Between the elbow and wrist of a robot arm, this link spans 441.7 mm from seat to seat and carries a wire harness inside; 1,000 are needed a year. Its elbow end receives a spigot 78 mm in diameter and 10.7 mm long on a part 97 mm across, with twelve M4 screws and a 4 mm dowel at 43 mm radius; its wrist end receives one of 73 mm and 8.4 mm on a part 88 mm across, with twelve M3 screws and a 3 mm dowel at 39.5 mm, both dowels on the same side. The screws stand in four rows and lean 20° toward the seats, under rubber bands 9.5 and 7.5 mm wide that lie flush. Bending reaches 220 N m when the elbow brake slips; in use 12 kg hangs 664 mm from the elbow axis, which lies 66 mm before the first seat, and the tool should sag little.

Stiffness at low mass calls for a wide, thin tube with thick ends. Gravity die casting in A356 round a sand core gives both in one piece. It is heat treated, so that the screw heads do not sink into their seats, and both sockets are milled in a fixture.

The tube narrows to 87.6 mm at its waist, with a 3 mm wall. There even the full 220 N m gives only 220,000 / 16,300 = 13.5 MPa, and the 12 kg load bends the tube by about 0.16 mm at the tool.

The socket walls are 9.5 and 7.5 mm thick, to hold the counterbored screw heads below a band groove 1.5 mm deep. Behind each socket the wall thins over 16 mm, without a sudden step.

A 6 mm bar is cast across the tube 44 mm inside each mouth. Fingers reach it there to tie the harness on before the link is fitted.

CAD program (CadQuery, mm):

```python
"""Forearm. z runs along the tube from the elbow axis; the elbow end's seat is at z = 66.2, the wrist end's at z = 507.9."""

import math
import cadquery as cq

FOREARM = 557.9
ELBOW_OFFSET = 129.7
LEAD_IN = 0.5
DOWEL_PLAY = 0.1  # in the loose hole of a dowel that only clocks
SCREW_TILT, SCREW_ROWS, SCREW_WEB = 20, (45, 135, 225, 315), 3.5  # a coupling's screws lean so far, in four rows, with this much between their heads
HEAD_R = {3: 2.75, 4: 3.5}  # ISO 4762
CLEARANCE = {3: 3.4, 4: 4.5}
BAND_T = 1.5


class Module:
    """One size of joint. z runs along its axis from the output to the cap; the neck points along +x at z = 0."""

    def __init__(self, neck_r, neck_x, ring_h, band_h, spigot_r, screw, screws):
        self.neck_r = neck_r
        self.neck_x = neck_x
        self.ring_h = ring_h
        self.band_h = band_h
        self.spigot_r = spigot_r
        self.screw = screw
        self.screws = screws

    socket_h = property(lambda j: j.ring_h + j.band_h)
    dowel_r = property(lambda j: (j.spigot_r + j.neck_r - BAND_T) / 2)
    mouth_z = property(lambda j: -j.neck_r - 1)
    out_z = property(lambda j: j.mouth_z - 0.5 - j.socket_h)


MEDIUM = Module(neck_r=62, neck_x=78, ring_h=4, band_h=9.5, spigot_r=52.5, screw=4, screws=16)
SMALL = Module(neck_r=44, neck_x=50, ring_h=3, band_h=7.5, spigot_r=36.5, screw=3, screws=12)
ELBOW_END = Module(neck_r=48.5, neck_x=78, ring_h=4, band_h=9.5, spigot_r=39, screw=4, screws=12)  # the coupling of bend and forearm
ELBOW_RISE = ELBOW_OFFSET + MEDIUM.out_z
ELBOW_THROAT = ELBOW_RISE - ELBOW_END.neck_r
ELBOW_X = MEDIUM.neck_r + ELBOW_THROAT
WRIST_X = FOREARM - SMALL.neck_x
SOCKET_RAMP = 16  # from a socket's ring to the wall of its tube
FOREARM_WAIST = (43.8, 430)
FOREARM_WALL = 3
TIE_BAR_R, TIE_BAR_DEPTH = 3, 44  # a bar is cast across each end of a tube, where fingers reach it to tie the harness on
FOREARM_BARS = ((-18, ELBOW_X + TIE_BAR_DEPTH), (-18, WRIST_X - TIE_BAR_DEPTH))

# each end's frame has its z pointing into the tube
FOREARM_ENDS = (
    (ELBOW_END, cq.Location((0, 0, ELBOW_X))),
    (SMALL, cq.Location((0, 0, WRIST_X), (0, 1, 0), 180)),
)

waist_r, waist_z = FOREARM_WAIST
elbow_drum = ELBOW_X + ELBOW_END.socket_h
wrist_drum = WRIST_X - SMALL.socket_h


def flank_middle(r, z):
    """Halfway along the arc that leaves the waist parallel to the axis and ends at (r, z)."""
    rise, run = r - waist_r, z - waist_z
    half = math.atan2(rise, abs(run))
    arc_r = math.hypot(rise, run) / (2 * math.sin(half))
    return waist_r + arc_r * (1 - math.cos(half)), waist_z + math.copysign(arc_r * math.sin(half), run)


def inside(z):
    """One wall within the flank."""
    neck_r, drum = (SMALL.neck_r, wrist_drum) if z > waist_z else (ELBOW_END.neck_r, elbow_drum)
    return waist_r - FOREARM_WALL + (neck_r - waist_r) * ((z - waist_z) / (drum - waist_z)) ** 2, z


def arm_blank():
    """The solid tube: a short drum at each end, grooved for its band, and the waist between them."""
    elbow_r, wrist_r = ELBOW_END.neck_r, SMALL.neck_r
    return (
        cq.Workplane("XZ")
        .moveTo(0, ELBOW_X)
        .lineTo(elbow_r, ELBOW_X)
        .lineTo(elbow_r, ELBOW_X + ELBOW_END.ring_h)
        .lineTo(elbow_r - BAND_T, ELBOW_X + ELBOW_END.ring_h)
        .lineTo(elbow_r - BAND_T, elbow_drum)
        .lineTo(elbow_r, elbow_drum)
        .threePointArc(flank_middle(elbow_r, elbow_drum), FOREARM_WAIST)
        .threePointArc(flank_middle(wrist_r, wrist_drum), (wrist_r, wrist_drum))
        .lineTo(wrist_r - BAND_T, wrist_drum)
        .lineTo(wrist_r - BAND_T, WRIST_X - SMALL.ring_h)
        .lineTo(wrist_r, WRIST_X - SMALL.ring_h)
        .lineTo(wrist_r, WRIST_X)
        .lineTo(0, WRIST_X)
        .close()
        .revolve(360, (0, 0, 0), (0, 1, 0))
    )


def arm_room():
    """The hollow of the tube, without the tie bars."""
    elbow_r, wrist_r = ELBOW_END.spigot_r, SMALL.spigot_r
    elbow_bar, wrist_bar = [z for _, z in FOREARM_BARS]
    low, high = elbow_bar + 2 * TIE_BAR_R, wrist_bar - 2 * TIE_BAR_R
    room = (
        cq.Workplane("XZ")
        .moveTo(0, ELBOW_X - 1)
        .lineTo(elbow_r + LEAD_IN, ELBOW_X - 1)
        .lineTo(elbow_r + LEAD_IN, ELBOW_X)
        .lineTo(elbow_r, ELBOW_X + LEAD_IN)
        .lineTo(elbow_r, elbow_drum)
        .lineTo(*inside(elbow_drum + SOCKET_RAMP))
        .lineTo(*inside(elbow_bar - 2 * TIE_BAR_R))
        .lineTo(*inside(low))
        .threePointArc(inside((low + waist_z) / 2), inside(waist_z))
        .threePointArc(inside((waist_z + high) / 2), inside(high))
        .lineTo(*inside(wrist_bar + 2 * TIE_BAR_R))
        .lineTo(*inside(wrist_drum - SOCKET_RAMP))
        .lineTo(wrist_r, wrist_drum)
        .lineTo(wrist_r, WRIST_X - LEAD_IN)
        .lineTo(wrist_r + LEAD_IN, WRIST_X)
        .lineTo(wrist_r + LEAD_IN, WRIST_X + 1)
        .lineTo(0, WRIST_X + 1)
        .close()
        .revolve(360, (0, 0, 0), (0, 1, 0))
    )
    bars = cq.Workplane("XZ").pushPoints(FOREARM_BARS).circle(TIE_BAR_R).extrude(ELBOW_END.neck_r + 1, both=True)
    return room.cut(bars)


def coupling_screws(j):
    """The seats of the heads, which lie wholly under the band, and the depths of the holes below them. The screws of a row are parallel."""
    head_r, count = HEAD_R[j.screw], j.screws // len(SCREW_ROWS)
    tilt = math.radians(SCREW_TILT)
    sunk = 0.4 * head_r
    top_r = j.neck_r - BAND_T - sunk
    top_z = j.ring_h + (head_r + 0.5) / math.cos(tilt) - sunk * math.tan(tilt)
    seats = []
    for angle in SCREW_ROWS:
        for k in range(count):
            y = (k - (count - 1) / 2) * (2 * head_r + SCREW_WEB)
            r = math.sqrt(top_r ** 2 - y ** 2)
            seat = (
                cq.Location((0, 0, 0), (0, 0, 1), angle)
                * cq.Location((r, 0, top_z), (0, 1, 0), 90 - SCREW_TILT)
                * cq.Location((0, y, -j.screw))
            )
            depth = (r - math.sqrt((j.spigot_r - 1.5) ** 2 - y ** 2)) / math.cos(tilt) - j.screw
            seats.append((seat, depth))
    return seats


def dowel_hole(j):
    """On the shoulder, between two rows of screws."""
    r, depth = (j.screw + DOWEL_PLAY) / 2, 1.5 * j.screw + 1
    return (
        cq.Workplane("XZ")
        .polyline([(0, -1), (r, -1), (r, depth), (0, depth + 0.6 * r)])
        .close()
        .revolve(360, (0, 0, 0), (0, 1, 0))
        .translate((0, j.dowel_r, 0))
    )


tube = arm_blank().cut(arm_room())

for j, face in FOREARM_ENDS:
    for seat, depth in coupling_screws(j):
        plane = cq.Plane(face * seat)
        head = cq.Workplane(plane).circle(HEAD_R[j.screw] + 0.25).extrude(2 * j.screw)
        shank = cq.Workplane(plane).circle(CLEARANCE[j.screw] / 2).extrude(-depth)
        tube = tube.cut(head).cut(shank)
    tube = tube.cut(cq.Workplane(obj=dowel_hole(j).val().moved(face)))

result = tube
```
